Through this door in the underside of a robotic mower, a dealer changes the battery with a screwdriver. It closes a bay of 171 x 41 mm; from the bay's centre, six blind holes for 3.9 mm thread-forming screws lie at 0 and 72 mm each side, 30 mm ahead and behind, in a flat face all round. The pack is 136 x 39 x 39 mm, weighs 450 g, is pressed down by foam from above and must stay centred 14 mm to the left, clear of its plug. Splashing water, wet grass and stones come from below. Yearly need: 30,000.

Between screws 72 mm apart the door has to stay flat on its seal, so it is a plain plate of PA6-GF30, 4 mm thick and 186 × 72 mm, with corners of 16 mm radius and a smooth underside, from which only the screw heads stand out.

Water is kept out by a 2 mm cord in a groove 2.6 mm wide and 1.5 mm deep. That squeezes the cord by a quarter and fills about 80% of the groove, so the door still closes hard on its face. The groove runs inside the screws, with 3.7 mm of land before their holes, so those need no seals.

Two upright tabs, 24 mm wide and 8 mm high, stand 0.4 mm off the pack's ends and keep it to the left. The mould is a plain two-part tool, parted at the sealing face.

CAD program (FreeCAD, mm):

```python
"""Battery door, drawn as fitted: x points to the mower's left, -y to its nose, z up.

The origin lies on the floor under the rear axle; the bay's centre is at x = 0, y = 56, and the sealing face at z = 62.
"""

import math
import FreeCAD as App
import Part
from FreeCAD import Vector

DRAFT, RIB_DRAFT = 1.0, 0.6  # degrees
SIDES = (1, -1)  # left, right
CHASSIS_WALL = 4
BAY_Z = 62
BATTERY = (136, 39, 39)
BATTERY_X = 14
BATTERY_Y = 56
BAY_SIZE = (170, 39.6)
DOOR_SIZE, DOOR_SCREWS = (186, 72), [(x, y) for x in (-72, 0, 72) for y in (26, 86)]


def lean(height, degrees=DRAFT):
    return height * math.tan(math.radians(degrees))


def peg(d, root, tip, x, y, draft=RIB_DRAFT):
    """A boss or a core pin along z: d across at z = root, and narrowing to z = tip."""
    r, high = d / 2, abs(tip - root)
    return Part.makeCone(r, r - lean(high, draft), high, Vector(x, y, root), Vector(0, 0, tip - root))


def contour(size, corner, z, x, y, by=0.0):
    a, b = size[0] / 2 + by, size[1] / 2 + by
    if not corner:
        return Part.makePolygon([Vector(x + i * a, y + j * b, z)
                                 for i, j in ((1, -1), (1, 1), (-1, 1), (-1, -1), (1, -1))])
    r = corner + by
    arcs = []
    for k, (i, j) in enumerate(((1, 1), (-1, 1), (-1, -1), (1, -1))):
        centre = Vector(x + i * (a - r), y + j * (b - r), z)
        angles = [math.radians(90 * k + turn) for turn in (0, 45, 90)]
        arcs.append([centre + Vector(r * math.cos(t), r * math.sin(t), 0) for t in angles])
    edges = []
    for arc, following in zip(arcs, arcs[1:] + arcs[:1]):
        edges.append(Part.Arc(*arc).toShape())
        edges.append(Part.LineSegment(arc[2], following[0]).toShape())
    return Part.Wire(edges)


def slab(size, corner, root, tip, x=0.0, y=0.0, by=0.0, draft=DRAFT):
    """A round-cornered rectangle, grown by so much at z = root and narrowing to z = tip."""
    narrowed = by - lean(abs(tip - root), draft)
    return Part.makeLoft([contour(size, corner, root, x, y, by), contour(size, corner, tip, x, y, narrowed)], True, True)


under = BAY_Z - CHASSIS_WALL
door = slab(DOOR_SIZE, 16, BAY_Z, under, 0, BATTERY_Y)
groove = slab(BAY_SIZE, 3, BAY_Z, BAY_Z - 1.5, 0, BATTERY_Y, 4.3).cut(
    slab(BAY_SIZE, 3, BAY_Z - 1.5, BAY_Z, 0, BATTERY_Y, 1.7))
door = door.cut(groove)

ribs = [slab((2.2, 24), 0, BAY_Z, BAY_Z + 8, BATTERY_X + side * (BATTERY[0] / 2 + 1.5), BATTERY_Y)
        for side in SIDES]  # they locate the pack
door = door.multiFuse(ribs).removeSplitter()

for x, y in DOOR_SCREWS:
    door = door.cut(peg(4.4, under, BAY_Z, x, y))

result = door
Part.show(result)
```
